A right-angle gearbox drives each propeller of an airship and tilts with it, from 60° down to 120° up. This part is its case.

Datum: where the two shaft axes cross.
- Propeller shaft: bearing covers seat at ±55 mm along it. Each has a 65.95 mm pilot, 8 mm long, and four M5 screws on a 78 mm circle at 45°.
- Input, on the axis about which the gearbox tilts: a flange seats 50 mm inboard, with the same pilot and screws. The longest screw reaches 15 mm into the case.
- Bevel gears: 59.4 mm across. O-rings sit in the pilots.
- 70 ml of oil. A breather and a drain plug, both M10 × 1 and 8 mm long; the breather must stay above the oil at every tilt.
- Loads: 36 N m, 350 N thrust.
- Eight a year.

Eight a year rule out a casting mould, so the case is milled from 6061-T6 flat bar as a block of 95 × 90 × 110 mm.

One 66 mm bore runs right through for the propeller shaft, and a second of the same size comes in from the input side. The gears clear them by 3.3 mm. The walls are 12 mm at their thinnest between bore and side. All three faces have the same pilot bore, a chamfer that leads the O-ring in, and four M5 threads 16 mm deep.

Both oil plugs are on the outboard face. The breather lies on the tilt axis, so tilting never lowers it into the oil. The drain is 38 mm behind it, which makes it the low one when the propeller points up. It also stays clear of the cover's pilot, which begins at 47 mm. The two outboard edges are rounded to 8 mm, and the case is painted.

The part in CadQuery (millimetres):

```python
"""Gearbox housing."""

import cadquery as cq

CASE_IN = 50
CASE_HALF = 45
CASE_END = 55
CASE_BORE = 66
CASE_PCD = 78
OIL_PLUGS_Z = {"Breather": 0, "Drain plug": 38}
OIL_PLUG_THREAD = (10, 1, 8)
PITCH = {3: 0.5, 4: 0.7, 5: 0.8, 6: 1, 8: 1.25, 10: 1.5, 12: 1.75, 16: 2}


def tapped(d, depth):
    """A blind tapped hole down from z = 0, with the tap drill's room and point under the thread."""
    core = round(d - PITCH[d] + 0.01, 1)
    drilled = depth + 3 * PITCH[d]
    return (
        cq.Workplane("XZ")
        .polyline([
            (0, 0),
            (d / 2, 0),
            (d / 2, -depth),
            (core / 2, -depth),
            (core / 2, -drilled),
            (0, -drilled - 0.3 * core),
        ])
        .close()
        .revolve(360, (0, 0, 0), (0, 1, 0))
    )


CASE_THREAD, CASE_EDGE_R, CASE_SIDE_BORE = 16, 8, 44
CASE_FACES = [">Z", "<Z", "<X"]


def make_gearbox_housing():
    """The propeller shaft runs along z, with the propeller toward -z; the input comes from -x. It holds 70 ml of gear oil 75W-90, so that the breather, on the tilt axis, stays above it at every tilt."""
    housing = (
        cq.Workplane("XY")
        .box(CASE_IN + CASE_HALF, 2 * CASE_HALF, 2 * CASE_END)
        .translate(((CASE_HALF - CASE_IN) / 2, 0, 0))
    )
    housing = housing.faces(">Z").workplane(origin=(0, 0, 0)).hole(CASE_BORE)
    housing = housing.faces("<X").workplane(origin=(0, 0, 0)).hole(CASE_BORE, CASE_SIDE_BORE)
    housing = housing.faces(" or ".join(CASE_FACES)).edges("%CIRCLE").chamfer(0.5)
    housing = housing.edges("|Z and >X").fillet(CASE_EDGE_R)

    screw_hole = tapped(5, CASE_THREAD).val()
    for face in CASE_FACES:
        screws = (
            housing.faces(face)
            .workplane(origin=(0, 0, 0))
            .polarArray(CASE_PCD / 2, 45, 360, 4)
            .eachpoint(lambda loc: screw_hole.moved(loc), True)
        )
        housing = housing.cut(screws)

    oil_plugs = (
        cq.Workplane("YZ", origin=(CASE_HALF, 0, 0))
        .pushPoints([(0, z) for z in OIL_PLUGS_Z.values()])
        .circle(OIL_PLUG_THREAD[0] / 2)
        .extrude(-CASE_HALF / 2)
    )
    return housing.cut(oil_plugs)


result = make_gearbox_housing()
```
